- Clamps a shower valve's cartridge in its brass cup and carries the thread for the trim's cap. Heights count from the cartridge shoulder it presses on.
- Cup: M38 x 1.5 female thread, ending at 6.5 mm.
- Cartridge: shoulder 33.5 mm across its flat, with a 27.4 mm neck rising to 5.5 mm. Above it a 27.2 mm adjusting ring reaches 17.2 mm. The ring must turn freely, and pull out with the clamp still tight.
- Trim cap: M36 x 1 female thread, lowered over the top of this piece, engaging between 7.5 and 13 mm.
- Tightened to 12 N m with a wrench from the front.
- Thrust from the cartridge at proof pressure: 3.3 kN.
- Damp air; 50,000 needed yearly.

Everything in the middle has to pass, so the bore is 28 mm: 0.3 mm a side round the neck and 0.4 mm round the ring.

The lower 6 mm carries the M38 x 1.5 thread. Its chamfers leave 4 mm of full thread. Taking half that length as metal, the shear at proof is 3,300 / (π x 36.4 x 2) = 14 MPa, low for brass. The foot bears on the shoulder at about 14 MPa.

A relief 1.5 mm wide lets the tool run out between the two threads. The M36 x 1 thread follows, up to 13 mm.

The wrench flats sit on top, 32 mm across and 4.5 mm high. A full hexagon of that size would measure 37 mm over its corners and block the trim cap. I turn the corners to 34.8 mm, just inside the cap's thread.

It is turned from C360 brass tube, milled for the flats and chrome plated against the damp. Chamfers start both threads.

The part in CadQuery (millimetres):

```python
"""Cartridge nut. The lower thread goes into the cup; the upper one takes the cap of the trim."""

import math

import cadquery as cq

BREAK = 0.3
THREAD_DEPTH = 0.7  # depth of the relief below the M36 x 1 thread
FLOOR_Z = 32
CUP_THREAD = 38
TRIM_THREAD = 36
HEX_Z = 91.5
NUT_TOP = 96
NUT_AF = 32
NUT_CORNERS = 34.8
NUT_BORE, NUT_STEP_Z, NUT_RELIEF = 28, 84.5, 1.5
CASING_HALF_H = 10
PLATE_H = 8.5
DISC_GAP = 0.3
FIXED_H = 3.2
MOVING_H = 4.5
CARRIER_H = 3.5
HOLDER_H = 4
HOUSING_ROOF = 2.5
BALANCER_Z = FLOOR_Z + CASING_HALF_H
PLATE_Z = BALANCER_Z + CASING_HALF_H
FIXED_Z = PLATE_Z + PLATE_H + DISC_GAP
MOVING_Z = FIXED_Z + FIXED_H
CARRIER_Z = MOVING_Z + MOVING_H
HOLDER_Z = CARRIER_Z + CARRIER_H
NUT_Z = HOLDER_Z + HOLDER_H + HOUSING_ROOF
NUT_H, NUT_STEP, NUT_FLATS = NUT_TOP - NUT_Z, NUT_STEP_Z - NUT_Z, HEX_Z - NUT_Z
NUT_HEAD = [(NUT_CORNERS / 2 - BREAK, NUT_H), (NUT_CORNERS / 2, NUT_H - BREAK), (NUT_CORNERS / 2, NUT_FLATS), (TRIM_THREAD / 2, NUT_FLATS - 0.6)]

big, small, bore, relief = CUP_THREAD / 2, TRIM_THREAD / 2, NUT_BORE / 2, NUT_STEP + NUT_RELIEF
nut = (
    cq.Workplane("XZ")
    .polyline([*NUT_HEAD, (small, relief), (small - THREAD_DEPTH, relief), (small - THREAD_DEPTH, NUT_STEP), (big - 1, NUT_STEP), (big, NUT_STEP - 1), (big, 1), (big - 1, 0),
               (bore + BREAK, 0), (bore, BREAK), (bore, NUT_H - BREAK), (bore + BREAK, NUT_H)])
    .close()
    .revolve(360, (0, 0, 0), (0, 1, 0))
)
flats = (
    cq.Workplane("XY", origin=(0, 0, NUT_FLATS))
    .circle(big)
    .polygon(6, NUT_AF / math.cos(math.radians(30)))
    .extrude(NUT_H - NUT_FLATS)
    .rotate((0, 0, 0), (0, 0, 1), 30)
)

result = nut.cut(flats)
```
